A drone's landing light sits under its battery tray, and its two 1 mm cores must reach the circuit board above without touching the batteries. This part guides them up. Datum: the level of the tray's floor, on the vertical axis of a 9 mm hole in the plate above. The floor itself ends 5.9 mm behind this axis, and the leads pass over its edge.

- The plate lies 86 to 88 mm above the floor; the guide must protect the leads through its hole.
- Behind the axis, a plastic fin 4 mm wide starts at 13.9 mm. It is 11.4 high there and 14.4 high from 25.9 mm on.
- The leads come forward in the fin's central groove, 2.2 wide, open below and 8.5 high.
- The batteries start 5.1 mm behind the axis, with 4.4 mm between them.
- A shell wall stands 3.5 mm ahead at floor level, in a recess 5.3 mm wide. The shell comes off downward and holds no lead.
- Vibration, no other load. 200 a year.

The leads have to turn from a groove in the fin into a narrow upright space, so I make an L: a column 4 x 5 mm and 89 mm tall, on a foot that runs back to the fin. It ends 1 mm above the plate, which keeps the leads off the edge of the hole as long as they stay in the column.

A groove 2.2 wide and 3.4 deep runs up the front of the column. Open, it lets the leads be laid in instead of threaded through 89 mm. But loose in it, they could slip out and rub on the edge of the hole, 2 mm ahead of the column, or get caught when the shell goes on. So I fix them with three dabs of neutral-cure silicone, each 10 mm long and no higher than the groove's mouth: at the bend, where it also keeps them off the tray's edge, halfway up, and at the top, through the plate. The assembly drawing calls for the dabs, which must set before the column goes up through its hole, as the top one can't be reached afterwards. The groove leaves side walls of 0.9 and a back of 1.6 mm, enough for a guide that carries nothing. Where the leads turn upward the corner is rounded to 4.3 mm.

A tongue 12 long and 3 thick lies on the fin's step, flush with its top, and gives the glue an area that a butt joint lacks. Printed PA12 suits 200 a year: the thin walls need no draft, and no tool has to be paid for.

CAD program (CadQuery, mm):

```python
"""Lead riser. It stands in the shell's recess, ahead of the batteries, and ends in its hole in the plate above.
z = 0 is the level of the tray's floor, y points back, and the hole's axis lies at y = -38.9."""

import cadquery as cq

BEACON_Y = 40
REST_Y = (-18, 118)
DECK = 16
TRAY_T = 1.52
TRAY_Z = -105.5
FLOOR_Z = TRAY_Z + TRAY_T
REST_T = 6.4
FIN = (4, 8)
DUCT = (2.2, 3.4)
DUCT_Z = 6.8
DUCT_BEND = 6
RISER_Y = (-41.4, -36.4)
RISER_LAP = (12, 3)  # its tongue on the fin
REST_FRONT, FIN_TOP = REST_Y[0] - 7, REST_T + FIN[1]
DUCT_Y = RISER_Y[0] + DUCT[1] / 2


def riser_lap():
    """The stepped line on which the riser meets the fin, from below."""
    length, depth = RISER_LAP
    return [(REST_FRONT, 0), (REST_FRONT, FIN_TOP - depth), (REST_FRONT + length, FIN_TOP - depth), (REST_FRONT + length, FIN_TOP)]


def lead_groove():
    """For the landing light's lead: under the fin, and up the front of the riser."""
    half, face = DUCT[1] / 2, RISER_Y[0] - 1
    back, front, roof = BEACON_Y + half, DUCT_Y + half, DUCT_Z + half
    return (
        cq.Workplane("YZ")
        .polyline([(face, -1), (back, -1), (back, roof), (front, roof), (front, -FLOOR_Z), (face, -FLOOR_Z)])
        .close()
        .extrude(DUCT[0] / 2, both=True)
        .edges(cq.selectors.NearestToPointSelector((0, back, roof)))
        .fillet(DUCT_BEND)
        .edges(cq.selectors.NearestToPointSelector((0, front, roof)))
        .fillet(DUCT_BEND - half)
    )


(face, rear), top = RISER_Y, 1 - DECK - FLOOR_Z
riser = (
    cq.Workplane("YZ")
    .polyline([(face, 0), *riser_lap(), (rear, FIN_TOP), (rear, top), (face, top)])
    .close()
    .extrude(FIN[0] / 2, both=True)
    .edges(cq.selectors.NearestToPointSelector((0, face, 0)))
    .fillet(3)
    .edges(cq.selectors.NearestToPointSelector((0, rear, FIN_TOP)))
    .fillet(8)
    .edges("|X")
    .edges(">Z")
    .fillet(1)
    .cut(lead_groove())  # three dabs of silicone hold the leads in it: at the bend, halfway up and at the top
)

result = riser
```
